Requirements for the lower half of a toy's lit propeller, which joins the blades to their drive. Datum: the spin axis, z up from the joint with the upper half.
- The upper half's blades have the same outline: 83 mm span, 12.5 mm wide at the middle. Its round hub is 22 mm across at the joint, with flats at y = ±9.8. Its 1.3 mm pins stand at (±38.8, 0), 1 mm long. It takes 2 mm screws at (5, -5.6) and (-5, 5.6).
- A lamp strip, 74 × 4.6 × 0.8 mm, lies between the halves. Two thin leads run from its middle to the slip rings.
- The steel drive shaft is 2 mm across, knurled, and ends at z = -18.6. Its upper bearing stands still, with its top at z = -26.
- Two brass slip rings, with a bore of 6.45 mm and 2.4 mm high, sit between z = -18.1 and -24, with a 1.1 mm spacer between them.
- The head's opening is 8.1 mm across at z = -8.3.
- Torque is up to 3.7 mN m at 1,600 rpm.
- 200,000 a year; the leads must not touch anything that stands still.

Shaft, slip rings and lamps all meet in this piece, so a hollow stem grows out of the hub. Clear blue ABS, injection moulded, makes stem and blades in one.

The stem is about 7.4 mm across where it passes the head, which leaves about 0.35 mm all round. Below z = -18.1 it steps down to 6.42 mm, and the shoulder locates the rings. The last 7 mm grip the shaft in a 1.98 mm bore. The clutch's 3.7 mN m is only 3.7 N at the shaft's surface, which the knurl can hold.

The leads go down the 4.6 mm hollow and then have to get past the solid grip. Two grooves, 1 mm wide, take them out behind the rings. They stop about 2 mm from the axis, so 1 mm of plastic remains round the shaft.

On top, a recess 0.85 mm deep takes the 0.8 mm strip, with a deeper round pocket for its solder joints. The screw heads are sunk to z = -1.7.

The part in build123d (millimetres):

```python
"""Propeller lower."""

import math
from collections import namedtuple
from build123d import *

FRONT, REAR = 1, -1
DRAFT = 0.6
SKIN_DRAFT = 1.5
KNURLED = 0.02
SMALL_CLEARANCE = 2.2
Form = namedtuple("Form", "rim crown depth full", defaults=[None])


def paired(half):
    """An outline from its half at x >= 0, listed from the lowest y up."""
    return [*half, *((-p[0], *p[1:]) for p in reversed(half) if p[0])]


def oblong(x0, x1, y0, y1, r=0):
    return [(x0, y0, r), (x1, y0, r), (x1, y1, r), (x0, y1, r)]


PROP_HALF = 41.5
BLADE_ROOT = 6.4
BLADE_TIP = 4.8
BLADE_LOWER = 3.8
DOME_R = 11
BLADE_STUDS, STUD_D = [(35.3, 2.4), (35.3, -2.4), (28.4, -3)], 3
PROP_SCREWS = [(5, -5.6), (-5, 5.6)]
STEM_D, STEM_BORE, STEM_END, STEM_SEAT_D, STEM_GRIP = 7.4, 4.6, -25.6, 6.42, 7  # inside the head
SEAT_TOP = -18.1
STRIP_HALF, STRIP_W, STRIP_T = 37, 4.6, 0.8
SHAFT_D = 2


def moved_in(points, by):
    """A polygon with each edge moved inward."""
    n, out = len(points), []
    by = by if isinstance(by, list) else [by] * n
    ways = [(Vector(*points[(k + 1) % n][:2]) - Vector(*points[k][:2])).normalized() for k in range(n)]
    for k, p in enumerate(points):
        a, b, turn = ways[k - 1], ways[k], ways[k - 1].cross(ways[k]).Z
        shift = (b * by[k - 1] - a * by[k]) / turn
        out.append((p[0] + shift.X, p[1] + shift.Y, *(r and max(r - math.copysign(1, turn) * (by[k - 1] + by[k]) / 2, 0.3) for r in p[2:])))
    return out


def corners(points):
    """For each rounded corner: the shares of the edges before and after that it takes, and its arc's weight."""
    n, spots = len(points), [Vector(*p[:2]) for p in points]
    edges = [spots[(k + 1) % n] - spots[k] for k in range(n)]
    turns = [math.radians(edges[k - 1].get_angle(edges[k])) for k in range(n)]
    want = [points[k][2] * math.tan(turns[k] / 2) if points[k][2:] else 0 for k in range(n)]
    room = [min(1, 0.94 * edges[k].length / (want[k] + want[(k + 1) % n] or 1e-6)) for k in range(n)]
    take = [want[k] * min(room[k - 1], room[k]) for k in range(n)]
    return [(take[k] / edges[k - 1].length, take[k] / edges[k].length, math.cos(turns[k] / 2)) for k in range(n)]


def outline(points, z=0):
    """A closed wire through (x, y, corner radius)."""
    n, spots, edges = len(points), [Vector(p[0], p[1], z) for p in points], []
    ends = [(v + (spots[k - 1] - v) * a, v + (spots[(k + 1) % n] - v) * b) for k, (v, (a, b, _)) in enumerate(zip(spots, corners(points)))]
    for k, (a, b) in enumerate(ends):
        if (a - b).length > 1e-6:
            edges.append(Edge.make_tangent_arc(a, spots[k] - a, b))
        edges.append(Edge.make_line(b, ends[(k + 1) % n][0]))
    return Wire(edges)


def pillow(form, side=FRONT, wall=0.0):
    """The solid under a sculpted skin, which leaves the parting with its draft and rounds over into the crown. With wall: the room inside."""
    n, rim, depth = len(form.rim), moved_in(form.rim, wall), form.depth - wall
    crown = form.crown if isinstance(form.crown[0], tuple) else moved_in(form.rim, list(form.crown))
    middle = lambda ring, k: (Vector(*ring[k][:2]) + Vector(*ring[(k + 1) % n][:2])) / 2
    reach = [(middle(form.rim, k) - middle(crown, k)).dot((Vector(*form.rim[k][:2]) - middle(form.rim, k)).normalized().cross(Vector(0, 0, -1))) for k in range(n)]
    crown = moved_in(crown, [wall * max(0, min(1, 1.25 - abs(r) / 6)) for r in reach])
    full = form.full or [1 - 0.45 * min(1, (abs(reach[k - 1]) + abs(reach[k])) / 2 / form.depth) for k in range(n)]
    rows = [[], [], [], []]
    for p, leaning, top, k in zip(rim, moved_in(rim, 1), crown, full):
        foot, top = Vector(*p[:2]), Vector(*top[:2])
        flank = foot + (Vector(*leaning[:2]) - foot) * (math.tan(math.radians(SKIN_DRAFT)) * k * depth)
        for row, spot, height in zip(rows, (foot, flank, top + (flank - top) * k, top), (0, k * depth, depth, depth)):
            row.append(spot + Vector(0, 0, side * height))
    shares, faces, ends = corners(rim), [], ([], [])
    before = lambda row, k: row[k] + (row[k - 1] - row[k]) * shares[k][0]
    after = lambda row, k: row[k] + (row[(k + 1) % n] - row[k]) * shares[k][1]
    for k in range(n):
        bend, weights = [[before(row, k), row[k], after(row, k)] for row in rows], [1, shares[k][2], 1]
        run = [[after(row, k), before(row, (k + 1) % n)] for row in rows]
        faces += [Face.make_bezier_surface(bend, [weights] * 4), Face.make_bezier_surface(run)]
        for edges, level in zip(ends, (0, 3)):
            edges += [Edge.make_bezier(*bend[level], weights=weights), Edge.make_line(*run[level])]
    return Solid(Shell([*faces, *(Face(Wire(edges)) for edges in ends)]))


def taper(length, draft=DRAFT):
    return abs(length) * math.tan(math.radians(draft))


def post(at, root, tip, d, draft=DRAFT):
    """A boss or a core pin along z, d across at its tip."""
    place = Plane((*at, tip), z_dir=(0, 0, root - tip))
    return Solid.make_cone(d / 2, d / 2 + taper(root - tip, draft), abs(root - tip), place) if draft else Solid.make_cylinder(d / 2, abs(root - tip), place)


def hole(at, z0, z1, d):
    return post(at, z0, z1, d, 0)


def slab(points, z0, z1):
    return Solid.extrude(Face(outline(points, z0)), (0, 0, z1 - z0))


def block(points, root, tip, by=None):
    """A rib or a pocket along z: points at its root, and each edge moved in at its tip by the draft, or as given."""
    return Solid.make_loft([outline(points, root), outline(moved_in(points, taper(tip - root) if by is None else by), tip)], ruled=True)


def rib(points, root, tip):
    """As block, with points at its tip."""
    return block(points, tip, root, -taper(tip - root))


def lead_in(at, z, way, d):
    """A chamfer in a bore's mouth; way points out of it."""
    return Solid.make_cone(d / 2 + 0.3, d / 2 - 0.1, 0.4, Plane((*at, z), z_dir=(0, 0, -way)))


def turned(points):
    """A solid of revolution about z, from (radius, z, corner radius)."""
    return Solid.revolve(Plane.XZ * Face(outline(points)), 360, Axis.Z)


O = (0, 0)
BLADE_RIM = paired([(0, -BLADE_ROOT, 200), (PROP_HALF, -BLADE_TIP, 4), (PROP_HALF, BLADE_TIP, 4), (0, BLADE_ROOT, 200)])
PROP_SCREW_Z = -1.7


def wire_slots():
    return [slab(oblong(-0.5, 0.5, *sorted((hand * 1.2, hand * 2.3))), SEAT_TOP - 0.4, SEAT_TOP + 1) for hand in (1, -1)]


def strip_seat():
    """The recess for the light strip and its solder joints."""
    return [slab(oblong(-STRIP_HALF - 0.1, STRIP_HALF + 0.1, -STRIP_W / 2 - 0.1, STRIP_W / 2 + 0.1, 0.5), -STRIP_T - 0.05, 0), post(O, 0, -2.1, 8, 3)]


def wire_grooves():
    """They lead the lamp wires out of the hollow stem and down behind the slip rings."""
    return [rib(oblong(-0.5, 0.5, *sorted((hand * 2.1, hand * 4.5))), STEM_END - 1, SEAT_TOP + 0.8) for hand in (1, -1)]


with BuildPart() as part:
    add(pillow(Form(BLADE_RIM, [2, 24, 2, 2, 24, 2], BLADE_LOWER - 0.3, [0.7] * 6), REAR))
    add(turned([(0, 0), (0, -BLADE_LOWER), (DOME_R - 0.5, -BLADE_LOWER, 1.6), (DOME_R - 0.2, 0)]))
    add([post((hand * x, hand * y), -1, -BLADE_LOWER - 0.5, STUD_D - 1.4, 12) for x, y in BLADE_STUDS for hand in (1, -1)])
    add(post(O, -BLADE_LOWER, SEAT_TOP, STEM_D - 0.2, 0.5))
    add(post(O, SEAT_TOP, STEM_END, STEM_SEAT_D - 2 * taper(SEAT_TOP - STEM_END, 0.5), 0.5))
    add(post(O, 0, STEM_END + STEM_GRIP + 1, STEM_BORE), mode=Mode.SUBTRACT)
    add(hole(O, STEM_END, STEM_END + STEM_GRIP, SHAFT_D - KNURLED), mode=Mode.SUBTRACT)
    add(lead_in(O, STEM_END, -1, SHAFT_D), mode=Mode.SUBTRACT)
    add([*wire_grooves(), *wire_slots(), *strip_seat()], mode=Mode.SUBTRACT)
    add([hole((hand * (PROP_HALF - 2.7), 0), -1.1, 0, 1.45) for hand in (1, -1)], mode=Mode.SUBTRACT)
    add([tool for p in PROP_SCREWS for tool in (hole(p, -BLADE_LOWER, 0, SMALL_CLEARANCE), post(p, -BLADE_LOWER - 1, PROP_SCREW_Z, 4.1, 1))], mode=Mode.SUBTRACT)

result = part.part
```
